A 2.1 kg robot walks on smooth table tops, and the hard undersides of its feet would slide. Each foot needs a grip layer, 40,000 a year. The underside is flat, ribbed and 83 × 125 mm; its outline runs round four corner circles at (−1, 57), (40, 55), (40, −26) and (−1, −28), with radii of 20, 22, 22 and 20 mm, as (outboard, ahead) of the ankle. Screws with 3.8 mm heads are driven from below at (0, 48), (40, 48), (2, −35) and (38, −35), and must stay reachable. The foot's height allows 1 mm. The right foot is the left one's mirror image.

Grip on a smooth table calls for rubber, and a flat sheet of one thickness needs no mould: a steel-rule die cuts it from 1 mm stock, outline and holes in one stroke.

The edge stays 0.5 mm inside the foot's outline, so a pad glued slightly off doesn't stick out and peel when the foot drags. Four 5 mm holes pass the screw heads and the driver, so the foot can be opened with the pad in place.

Both faces are alike, so the pad turned over fits the other foot, and one die serves both.

CAD program (build123d, mm):

```python
"""Sole pad, drawn for the left foot from the floor under the ankle: x points outboard, y to the rear, z up."""

import math
from build123d import *

PIN_DRAFT = 0.6
SOLE = [(-1, -57, 20), (40, -55, 22), (40, 26, 22), (-1, 28, 20)]
PAD_T = 1
DOME_SCREWS = [(0, -48), (40, -48), (2, 35), (38, 35)]


def tan(degrees):
    return math.tan(math.radians(degrees))


def belt(circles, inset=0.0):
    """The face inside a belt that runs round the circles."""
    rings = [(Vector(x, y), r - inset) for x, y, r in circles]
    pairs = list(zip(rings, rings[1:] + rings[:1]))
    normals = [math.atan2((b - a).Y, (b - a).X) - math.acos((p - q) / (b - a).length) for (a, p), (b, q) in pairs]
    edges = []
    for k, ((a, p), (b, q)) in enumerate(pairs):
        came, leaves = normals[k - 1], normals[k]
        turn = (leaves - came) % math.tau - (math.tau if p < 0 else 0)
        way = [Vector(math.cos(t), math.sin(t)) for t in (came, came + turn / 2, leaves)]
        edges += [Edge.make_three_point_arc(*(a + w * p for w in way)), Edge.make_line(a + way[2] * p, b + way[2] * q)]
    return Face(Wire(edges))


def pin(x, y, d, z0, z1, draft=PIN_DRAFT):
    """A post or a bore of diameter d at z0, which widens toward z1."""
    plane, length = Plane((x, y, z0), z_dir=(0, 0, z1 - z0)), abs(z1 - z0)
    return Solid.make_cone(d / 2, d / 2 + length * tan(draft), length, plane) if draft else Solid.make_cylinder(d / 2, length, plane)


def pins(spots, d, z0, z1, draft=PIN_DRAFT):
    return [pin(x, y, d, z0, z1, draft) for x, y in spots]


DRIVER_HOLE = 5

with BuildPart() as pad:
    extrude(belt(SOLE, 0.5), amount=PAD_T)
    add(pins(DOME_SCREWS, DRIVER_HOLE, -1, 2, 0), mode=Mode.SUBTRACT)

result = pad.part
```
